The free end of a robot vacuum's brush roller turns in a small bearing holder that the owner takes out together with the roller to remove hair. Sizes are in mm, from the roller's axis and its end face.

- Hold a sintered bush: 4 bore, 8 outside, body 6 long behind a flange 12 across and 2 thick. The flange faces the roller, and its back lies 3 beyond the roller's end.
- The housing has a notch 14.2 wide, open downward, with its roof 7.1 above the axis; its rib lies from 7.5 to 10 beyond the roller's end.
- The guard below has a rib 7 under the axis, and a stop 11.1 beyond the roller's end.
- The holder must not turn with the roller, at 1,150 rpm.
- A jammed roller loads it with up to 13 N sideways.
- Dust and hair all round; 60,000 a year.

A square outside stops the rotation without any extra feature. The cap is 13.9 across, which leaves 0.3 in the notch, so it drops in and out by hand. Corners of 4 mm radius ease it in. It is 8 long and fills the space up to the guard's stop with 0.1 to spare.

The bush is pressed into a blind bore 6.3 deep, a little more than its body, so the flange seats on the face. The bore is 0.08 tighter than the bush over its innermost 2.8, of which the body fills 2.5, and widens toward the mouth. This gives a true seat straight from the mould, and the bush starts easily. The closed end, 1.7 thick, keeps hair out of the bearing from outside.

PA6 is tough and keeps its grip on a pressed-in bush. The piece is a simple injection moulding without slides, with the sprue on the closed end. On a flat end, a stub over 0.1 high would rub on the guard's stop. So the gate lies in a dimple 4 across and 0.5 deep, which keeps a stub of up to 0.5 below the face and leaves 1.2 of wall there.

The part in FreeCAD (millimetres):

```python
"""End cap. The origin lies on the roller's axis in the cap's open face, 3 mm beyond the roller's end; z points away from the roller."""

import math

import FreeCAD as App
import Part
from FreeCAD import Vector


def about(middle, size):
    return middle - size / 2, middle + size / 2


DRAFT = 1
DEEP_DRAFT = 0.6
PLAY = 0.3
GRIP = 0.08
LAND = 2.8
IDLE_BUSH = (4, 8, 8, 12)
FLANGE_T = 2
CAP_Y = (81, 89)
CAP_SIZE = 14
GATE_DIMPLE = (4, 0.5)  # across and deep


def outline(x, y, z, r):
    """A rectangle with rounded corners, with the spans x and y at the height z."""
    (x0, x1), (y0, y1) = x, y
    up = Vector(0, 0, 1)
    return Part.Wire([
        Part.makeLine(Vector(x0 + r, y0, z), Vector(x1 - r, y0, z)),
        Part.makeCircle(r, Vector(x1 - r, y0 + r, z), up, 270, 360),
        Part.makeLine(Vector(x1, y0 + r, z), Vector(x1, y1 - r, z)),
        Part.makeCircle(r, Vector(x1 - r, y1 - r, z), up, 0, 90),
        Part.makeLine(Vector(x1 - r, y1, z), Vector(x0 + r, y1, z)),
        Part.makeCircle(r, Vector(x0 + r, y1 - r, z), up, 90, 180),
        Part.makeLine(Vector(x0, y1 - r, z), Vector(x0, y0 + r, z)),
        Part.makeCircle(r, Vector(x0 + r, y0 + r, z), up, 180, 270),
    ])


def block(x, y, z, draft, r):
    """A drafted block with the spans x and y at z[0], running to z[1]."""
    inset = abs(z[1] - z[0]) * math.tan(math.radians(draft))
    start = outline(x, y, z[0], r)
    end = outline((x[0] + inset, x[1] - inset), (y[0] + inset, y[1] - inset), z[1], r - inset)
    return Part.makeLoft([start, end], True, True)


def rounds(d, z, draft=DRAFT):
    """A drafted boss, pin or hole on the axis, d across at z[0], running to z[1]."""
    height = abs(z[1] - z[0])
    end_r = d / 2 - height * math.tan(math.radians(draft))
    return Part.makeCone(d / 2, end_r, height, Vector(0, 0, z[0]), Vector(0, 0, z[1] - z[0]))


def seat(d, z):
    """A bore that has its size over a short land, here at its closed end, and opens from there toward its mouth."""
    land = about(z[1] - LAND / 2, LAND)
    bore = Part.makeCylinder(d / 2, LAND, Vector(0, 0, land[0]))
    return bore.fuse(rounds(d, (land[0], z[0]), -DEEP_DRAFT))


length = CAP_Y[1] - CAP_Y[0]
cap = block(about(0, CAP_SIZE - 0.1), about(0, CAP_SIZE - 0.1), (length, 0), DEEP_DRAFT, 4)
depth = IDLE_BUSH[2] - FLANGE_T + PLAY
cap = cap.cut(seat(IDLE_BUSH[1] - GRIP, (0, depth)))
cap = cap.cut(rounds(GATE_DIMPLE[0], (length, length - GATE_DIMPLE[1])))  # keeps the sprue's stub off the guard's stop

result = cap
Part.show(result)
```
